- Function: in a hand robot's parallelogram, pass a crank's motion to the forearm link. The user feels its mass.
- Datum: rear pivot axis x = 0, front pivot axis x = 370, underside z = 0, in mm.
- At each axis a pivot pin comes from below: 8 of ground 15 mm shank, then an M12 × 1 thread ending at z = 23. It must stand rigidly square.
- Seats against the underside: a 21 mm shim at the rear, a 28 mm post in front.
- Loads: up to 670 N along the link; 335 N down at the front axis when the user leans on the handle, held by the rear pin alone.
- That lean also twists the link.
- Above: a fixed panel edge at z = 71; leave 25 for a finger.
- Indoors, in view. 50 a year.

Held at the rear pin alone, the link is a cantilever: 335 N × 0.347 m = 116 N m where its hollow part begins. It must also be light, so it is a deep, thin-walled box milled from 6061-T6 flat bar in two set-ups and anodised black.

It is 28 mm wide, like the front post, and 44 mm high. With a low boss over the front pin it reaches 45.5 mm, just inside the finger gap. Two pockets from below leave 2 mm walls and top. The open section has a modulus of about 1,490 mm³ and sees 78 MPa, a third of yield.

An open channel twists easily, so a 3.5 mm recess and three M3 threads take a lid. Three screws on the centre line can't carry the shear along the lid's edges, so it also has flanges, which must be bonded to the pocket walls over a lap of 9 mm. Only the bonded lid closes the section.

Solid metal stays round both pins. Each has a fitted 15 mm seat, 9 mm deep, which holds the shank square, and a thread above it. The rear end runs 24 mm past the axis; shallow grooves mark its sides and end.

The part in FreeCAD (millimetres):

```python
"""Parallel link."""

import math
import FreeCAD as App
import Part
from FreeCAD import Vector

BOTH = (-1, 1)
PITCH = {3: 0.5, 12: 1}
TAP_DRILL = {3: 2.5, 12: 11}
LEAD_IN = 0.5
UPPER_L = 370
PARALLEL_W = 28
PARALLEL_H = 44
PARALLEL_BOSS = (27, 1.5)
LINK_WALL = 2
POCKET_R = 6.5
LID_SINK = 3.5
LID_RIM = 1
LIDS = {
    "parallel": (15, UPPER_L - 15, PARALLEL_W, (20, 185, 350), ((23, 182), (188, 347))),
}
PIVOT_BEARING = (15, 28, 7)
PIN_THREAD = 12
PIN_SEAT = 9
PIN_REACH = 24


def panel(x0, x1, y0, y1, z0, z1, radius=0):
    """A block with its upright edges rounded."""
    block = Part.makeBox(x1 - x0, y1 - y0, z1 - z0, Vector(x0, y0, z0))
    if radius:
        upright = [e for e in block.Edges if abs(e.Vertexes[0].Z - e.Vertexes[1].Z) > 1e-6]
        block = block.makeFillet(radius, upright)
    return block


def drill(shape, d, point, depth):
    return shape.cut(Part.makeCylinder(d / 2, depth, point))


def tap(shape, size, point, depth):
    """A blind thread, drilled three pitches deeper."""
    shape = drill(shape, size, point, depth)
    return drill(shape, TAP_DRILL[size], point, depth + 3 * PITCH[size])


def seat(shape, d, point, depth):
    """A fitted bore with its lead-in."""
    shape = drill(shape, d, point, depth)
    return shape.cut(Part.makeCone(d / 2 + LEAD_IN, d / 2, LEAD_IN, point))


def hollow(shape, link, height):
    """Lid recess, pockets and lid threads, cut from the bottom face."""
    start, end, width, screws, pockets = LIDS[link]
    half = width / 2 - LID_RIM
    shape = shape.cut(panel(start, end, -half, half, 0, LID_SINK, POCKET_R))
    half = width / 2 - LINK_WALL
    for x0, x1 in pockets:
        shape = shape.cut(panel(x0, x1, -half, half, 0, height - LINK_WALL, POCKET_R))
    for x in screws:
        shape = tap(shape, 3, Vector(x, 0, LID_SINK), 6)
    return shape


MARK_D, MARK_Z, MARK_W, MARK_DEPTH = 50, 30.5, 1.5, 1  # the grooves beside the crank pin and across the tail
MARK_Y, PARALLEL_TAIL = PARALLEL_W / 2 + MARK_D / 2 - MARK_DEPTH, 24
TAIL_R = 2

half, nose = PARALLEL_W / 2, UPPER_L + 15
tail = -PARALLEL_TAIL
crown = TAIL_R * (1 - math.sqrt(0.5))
p1 = Vector(tail + TAIL_R, -half, 0)
p2 = Vector(nose - half, -half, 0)
p3 = Vector(nose - half, half, 0)
p4 = Vector(tail + TAIL_R, half, 0)
p5 = Vector(tail, half - TAIL_R, 0)
p6 = Vector(tail, TAIL_R - half, 0)
profile = Part.Wire([
    Part.LineSegment(p1, p2).toShape(),
    Part.Arc(p2, Vector(nose, 0, 0), p3).toShape(),
    Part.LineSegment(p3, p4).toShape(),
    Part.Arc(p4, Vector(tail + crown, half - crown, 0), p5).toShape(),
    Part.LineSegment(p5, p6).toShape(),
    Part.Arc(p6, Vector(tail + crown, crown - half, 0), p1).toShape(),
])
link = Part.Face(profile).extrude(Vector(0, 0, PARALLEL_H))
link = link.fuse(Part.makeCylinder(PARALLEL_BOSS[0] / 2, PARALLEL_BOSS[1], Vector(UPPER_L, 0, PARALLEL_H)))
link = hollow(link, "parallel", PARALLEL_H)
for x in (0, UPPER_L):
    link = seat(link, PIVOT_BEARING[0], Vector(x, 0, 0), PIN_SEAT)
    link = tap(link, PIN_THREAD, Vector(x, 0, 0), PIN_REACH + 2)
for s in BOTH:
    link = drill(link, MARK_D, Vector(0, s * MARK_Y, MARK_Z), MARK_W)
link = link.cut(panel(tail, tail + MARK_DEPTH, -half, half, MARK_Z, MARK_Z + MARK_W))

result = link.removeSplitter()
Part.show(result)
```
